Background: a small drone's satellite receiver, with a compass inside, needs a clear view of the sky above the flight controller.

Requirements, from the drone's centre, x right and y toward the nose:
- Stand on four M3 threaded posts at (±37.1, ±55.5) mm, all of one height.
- Carry the round receiver, 50 mm across and under 40 g, at the centre. Its three screws, 2.2 mm, come up from below on a 19.5 mm radius, at 90°, 200° and 340° from +x.
- Leave the flight controller's plugs within a finger's reach. They stand out 4 mm around its 45 x 61 mm lid, whose top is 10.5 mm below the posts' tops.
- Disturb neither compass nor reception.
- Show from above which way the nose points.
- Make 200 a year.

Nothing here may be magnetic or screen the receiver, and the load is tiny. I use 1.6 mm FR4, drilled and routed flat, which needs no mould.

A full rectangle over the posts would reach 15 mm or more beyond the controller's plugs on every side. The deck is therefore a star, which leaves the front and rear plugs open and has the side ones at its rim: a 52 mm disc, 1 mm larger than the receiver all round, with four arms 11 mm wide running out to the posts. Each arm ends in a round around its 3.4 mm hole, with 3.8 mm of laminate left. The corners where the arms meet the disc are rounded at 10 mm, so the narrow arms don't start from a notch.

Three 2.6 mm holes follow the receiver's uneven screw pattern, so the compass can be fitted one way only. A pointer, 16 mm wide at its base, reaches to y = 35 mm and shows the nose beyond the receiver's rim.

The part in OpenSCAD (millimetres):

```openscad
// Deck.

$fn = 192;
eps = 0.01;

PLATE_T = 1.6;
M3_CLEAR = 3.4;
ARM_ANGLES = [45, -45, -135, 135];  // the drone's own arms: front right, rear right, rear left, front left
COLUMN_R = 65.5;
COLUMN_Y = 13;
DECK_HUB_D = 52;
DECK_ARM_W = 11;
DECK_POINTER = [16, 36];  // the pointer's width and tip show the nose
PUCK_D = 50;
PUCK_SCREWS = [for (a = [90, 200, 340]) 19.5 * [cos(a), sin(a)]];  // uneven, so that the compass fits one way only
PUCK_SCREW_CLEAR = 2.6;

// A pair of places on each of the drone's own four arms (not the deck's), in the drone's x and y.
function at_corners(r, y) = [
    for (a = ARM_ANGLES, s = [-1, 1])
        [r * cos(a) - s * y * sin(a), r * sin(a) + s * y * cos(a)]
];

COLUMNS = at_corners(COLUMN_R, COLUMN_Y);
POSTS = [for (p = COLUMNS) if (abs(p.y) > abs(p.x)) p];

// Rounds the inner corners only.
module fillet_inner(r) {
    offset(r = -r) offset(delta = r) children();
}

// Rounds the outer corners only.
module fillet_outer(r) {
    offset(r = r) offset(delta = -r) children();
}

module deck_arms() {
    for (p = POSTS)
        hull()
            for (k = [0.1, 1])
                translate(k * p) circle(d = DECK_ARM_W);
}

module pointer() {
    width = DECK_POINTER[0];
    tip = DECK_POINTER[1];
    polygon([[-width / 2, PUCK_D / 2 - 2], [width / 2, PUCK_D / 2 - 2], [0, tip]]);
}

module deck_outline() {
    fillet_inner(1) {
        fillet_inner(10) {
            circle(d = DECK_HUB_D);
            deck_arms();
        }
        fillet_outer(1) pointer();
    }
}

module deck() {
    difference() {
        linear_extrude(PLATE_T) deck_outline();
        for (p = POSTS)
            translate([p.x, p.y, -eps]) cylinder(d = M3_CLEAR, h = PLATE_T + 2 * eps);
        for (p = PUCK_SCREWS)
            translate([p.x, p.y, -eps]) cylinder(d = PUCK_SCREW_CLEAR, h = PLATE_T + 2 * eps);
    }
}

deck();
```
